The two sides of a sweeper's broom cradle must rise together, although the actuator lifts near the left one only. This member joins them along the pivot axis and carries the pivots.

From the robot's centreline:

- Chassis plates on both sides, inner faces at 340.06 mm. Each holds a plain bush with a 10 mm bore, whose flange stands 1 mm inward.
- Shoulder screws, 10 mm with an M8 thread reaching 13 mm, go through the bushes into this part's ends.
- About 1 mm of float is wanted at each end, since the welded chassis varies.
- The cradle's steel sides are to be welded on between 331.6 and 338 mm. Their holes for this part, and the lugs', are 25.7 mm.
- Lugs for the actuator stand round 303.5 mm on the left. It pulls with 1500 N on a lever of up to 133 mm.
- On the right a spring lifts too. With the broom at work it pulls 480 N on a lever of 130 mm, which leaves 100 N of the cradle's weight on the bristles, 340 mm from the pivot axis.

Water and grit reach it. Yearly need: 150.

Twist comes first: 1500 × 133 = 199,500 N mm. If all of it had to reach the far side, a 25.4 mm round bar would see 62 MPa in shear, which S235 bears easily. It would also twist by 2.2°, and the far side would lag 13 mm at the broom, but only a jam asks that much. In a lift the weight's moment is 480 × 130 + 100 × 340 = 96,400 N mm, about half of it on each side, and the spring gives the right side 62,400. So some 14,000 N mm cross the bar, and the sides stay within about 1 mm of each other. The pull also bends the bar about 40 mm from the bush, with some 57,000 N mm or 36 MPa.

A solid bar beats a tube here because its ends can be tapped directly, with no plugs to weld in. I saw it to 675.9 mm, which leaves 1.1 mm between each end and the bush's flange.

Each end is tapped M8, 16 mm deep, so the screw's shoulder seats on the bar's face before the thread runs out. The drill goes 3.8 mm further for the tap. The bar is bright drawn to h11, since hot-rolled bar can be half a millimetre oversize and would not enter the 25.7 mm holes. It needs no turning, since the bushes run on the screws and not on it. Against water and grit it is painted with the cradle, its threads and end faces masked.

The part in build123d (millimetres):

```python
"""Torque bar."""

from functools import cache
from build123d import *

T8 = 7.94
PIVOT_GAP = 2.1  # a bush's flange and 1.1 of float, each side of cradle, hopper and door, for the welded frame's scatter
RAIL_IN = 348
TORQUE_BAR = 25.4
SIDES = (-1, 1)
UP = (Align.CENTER, Align.CENTER, Align.MIN)
Z = Vector(0, 0, 1)


def rod(d, start, along, length, mode=Mode.ADD):
    with Locations(Plane(Vector(start), z_dir=along).location):
        Cylinder(d / 2, length, align=UP, mode=mode)


CRADLE_OUT = RAIL_IN - T8 - PIVOT_GAP
TORQUE_BAR_TAP = 16


@cache
def make_torque_bar():
    with BuildPart() as part:
        Cylinder(TORQUE_BAR / 2, 2 * CRADLE_OUT)
        for side in SIDES:
            rod(8, (0, 0, side * CRADLE_OUT), -Z * side, TORQUE_BAR_TAP, Mode.SUBTRACT)
            rod(6.8, (0, 0, side * CRADLE_OUT), -Z * side, TORQUE_BAR_TAP + 3.8, Mode.SUBTRACT)
    return part.part


result = make_torque_bar()
```
